- Takes the weight of a pallet conveyor from its side frame into a levelling foot.
- Datum: the frame side's outer face (4.8 mm steel, upright) and the floor.
- Foot: M20 stud, its axis about 25 mm out from the face. A lock nut bears upward at 320 mm above the floor, and the stud may reach 385 mm.
- Beside it stands a 6.35 mm stiffening rib, welded to the frame and 50.8 mm deep. The lug may be welded to both.
- A section on four feet carries a 2000 kg pallet. On an uneven floor two feet may take it all: 10 kN each.
- Dusty indoor floor.
- 300 pieces a year.

Three hundred a year, all alike, should need one cut and one hole. The lug is 50.8 mm square bar in mild steel, sawn 38.1 mm long, with an M20 thread through its middle. Half the bar is 25.4 mm, so the stud stands where it should without any marking out.

The lock nut presses on the underside at 320 mm, and the full 38 mm of thread, nearly two diameters, keeps the stud upright.

The load sits 25.4 mm from the frame, so 10 kN tries to tip the lug with 254 Nm. Over its 38.1 mm height that puts 6.7 kN on each of the upper and lower welds, square to the frame, and they share the 10 kN itself, 5 kN each along the face. Together that is 8.3 kN a weld, about 47 MPa in a 3.5 mm throat 50.8 mm long. The flat side of the bar lies against the rib and is welded there too, so the thin frame sheet does not take the moment alone.

The part in CadQuery (millimetres):

```python
"""Foot lug."""

import cadquery as cq

INCH = 25.4
LUG = 2 * INCH
LUG_Z = (320, 358.1)

result = (
    cq.Workplane("XY", origin=(LUG / 2, 0, LUG_Z[0]))
    .rect(LUG, LUG)
    .circle(20 / 2)
    .extrude(LUG_Z[1] - LUG_Z[0])
)
```
